Design the floor, sides and ceiling of an incubator chamber that stands in a tank of warm water. x is from the centreline, y back from the cabinet's face, in mm.

- Meets the tank front at y = 2.7 and the chamber's back at y = 495.7, watertight.
- The tank is 597 x 737 inside; 27 mm of water surrounds the shell. Chamber volume: at least 165 L.
- Stays hold floor and sides, on flanges at y = 170 to 185 and 340 to 355.
- Water presses with 0.07 bar at the floor. Samples put 900 N on the floor.
- A dry well, 312 x 204, stands on the ceiling around (66, 310).
- A 220 x 180 blower plate closes the ceiling from below, centred on (105, 310). Its motor and fittings rise within x = 20 to 154, y = 251 to 369. M4 studs: x = 7, 105, 203 by y = 232, 310, 388, without the middle one.
- CO2 sensor, 28 across, at (-52, 310); studs at y = 278 and 342. Earth stud at (-55, 366).
- Humid air, 70% ethanol; no corners that trap dirt.
- 3,000 a year.

Water outside and humid air inside call for stainless 304. The shell is one laser-cut sheet, rolled at its four long edges and closed by a single seam.

Inside it measures 541 x 681 mm, which with 1 mm walls leaves the 27 mm of water. The edges are 25 mm coves that a cloth can follow.

The stays make 1 mm enough. The widest floor strip, from the tank front to the far edge of the first flange, is 182 mm. At 0.007 N/mm² it sees 0.007 x 182² / (2 x 1²) = 116 MPa, well under the yield of 304.

All ceiling holes lie inside the dry well, so none needs sealing against water. The blower opening is 170 x 130 mm, centred on (100, 310). It passes the motor and fittings with 5 mm to spare at the tightest side, and leaves at least 20 mm under the plate's edge for a seal. The sensor has a 32 mm hole. Eleven 4 mm holes take pressed-in studs.

The model, in build123d:

```python
"""Chamber shell."""

from build123d import *

SHEET = 1.2
ROOM_W = 541
ROOM_H = 681
ROOM_D = 508
LINER = 1
COVE = 25
FRONT_WALL = 1.5
PANEL = SHEET + FRONT_WALL
BACK_D = 16
ROOM_BACK = PANEL + ROOM_D + LINER
FAN_Y = 310
PLATE_AT = (105, FAN_Y)
HATCH_AT = (100, FAN_Y)
HATCH_W = 170
HATCH_D = 130
PLATE_STUDS = [(PLATE_AT[0] + x, FAN_Y + y) for x in (-98, 0, 98) for y in (-78, 0, 78) if x or y]
SENSOR_AT, SENSOR_PITCH = (-52, FAN_Y), 64
SENSOR_STUDS = [(SENSOR_AT[0], FAN_Y + y) for y in (-SENSOR_PITCH / 2, SENSOR_PITCH / 2)]
TANK_STUD_AT = (-55, 366)
CUT = Mode.SUBTRACT


def upright(y=0, z=0):
    """The plane across x and z at y; heights on it count from z."""
    return Plane((0, y, z), (1, 0, 0), (0, -1, 0))


def level(z=0):
    return Plane.XY.offset(z)


def holes(plane, diameter, spots, reach=5):
    with Locations(*[plane.location * Pos(x, y) for x, y in spots]):
        Cylinder(diameter / 2, 2 * reach, mode=CUT)


def slab(width, height, radius, z0, z1, draft=0):
    with BuildPart() as piece:
        with BuildSketch(level(z0)):
            RectangleRounded(width, height, radius)
        extrude(amount=z1 - z0, taper=draft)
    return piece.part


with BuildPart() as shell:
    with BuildSketch(upright(PANEL)):
        RectangleRounded(ROOM_W + 2 * LINER, ROOM_H + 2 * LINER, COVE + LINER)
        RectangleRounded(ROOM_W, ROOM_H, COVE, mode=CUT)
    extrude(amount=PANEL + BACK_D - ROOM_BACK)
    with Locations((*HATCH_AT, 0)):
        add(slab(HATCH_W, HATCH_D, 8, 0, ROOM_H), mode=CUT)
    holes(level(ROOM_H / 2), 4, PLATE_STUDS + SENSOR_STUDS + [TANK_STUD_AT])
    holes(level(ROOM_H / 2), 32, [SENSOR_AT])

result = shell.part
```
